- A finger ring that works the clamp of a surveying instrument, also with gloves and in rain.
- It turns by 65° on a fixed bush. Lengths run outward from the instrument's wall.
- The bush is 18 mm in diameter up to 22 mm, then a neck of 15.9 mm up to 34.1 mm, where a fixed 18 mm flange follows, pressed in once the ring is on.
- A sleeve inside the neck must turn with the ring. It has a 3.1 mm hole at 25.3 mm, reached through a window in the neck. A fixed nut, 9 mm in diameter, lies inside the sleeve.
- A separate fine knob, 18.5 mm in diameter, turns on the same axis and comes as near as 35 mm. The fingers must tell the two apart.
- Torque: 0.3 N m.
- −20 to +50 °C; 4,000 a year.

Fingers find the clamp by its size: at 22 mm it stands 1.75 mm proud of the fine knob all round. At that diameter 0.3 N m takes 27 N at the rim, which a gloved hand manages on a knurl; the model leaves the knurl undrawn.

The ring fills the neck between the bush's shoulder and the flange. It runs from 22.1 to 34 mm and so has 0.1 mm of play at each end, and the flange keeps it on. Its 16 mm bore runs on the 15.9 mm neck.

An M3 thread goes through the 3 mm wall at 25.3 mm. The set screw in it passes the window and enters the sleeve's hole, so one screw joins ring and sleeve. It is 6 mm long and must not press on the fixed nut, or the clamp jams: it is run in until it touches, turned back by 0.4 of a turn, which is 0.2 mm, and held there by thread lock.

Aluminium 6061 is turned and reamed from bar, knurled, and anodised against sweat and rain. The outer edges are broken by 0.8 mm for the fingers.

CAD program (CadQuery, mm):

```python
"""Clamp knob."""

import cadquery as cq

BUSH_L = 22
BUSH_NECK_D = 16
KEEPER_Z = 25.3
CLAMP_KNOB_D = 22
CLAMP_KNOB_END = 34
CLAMP_KNOB_HOLE_D = 3
CLAMP_KNOB_HOLE_DEPTH = 4.5

r, bore, start = CLAMP_KNOB_D / 2, BUSH_NECK_D / 2, BUSH_L + 0.1
knob = (
    cq.Workplane("XY", origin=(0, 0, start))
    .circle(r)
    .circle(bore)
    .extrude(CLAMP_KNOB_END - start)
    .edges("%CIRCLE")
    .edges(cq.selectors.RadiusNthSelector(-1))
    .chamfer(0.8)
    .edges("%CIRCLE")
    .edges(cq.selectors.RadiusNthSelector(0))
    .chamfer(0.3)
)

hole = (
    cq.Workplane("XZ", origin=(0, r, KEEPER_Z))
    .circle(CLAMP_KNOB_HOLE_D / 2)
    .extrude(CLAMP_KNOB_HOLE_DEPTH, both=True)
)

result = knob.cut(hole)
```
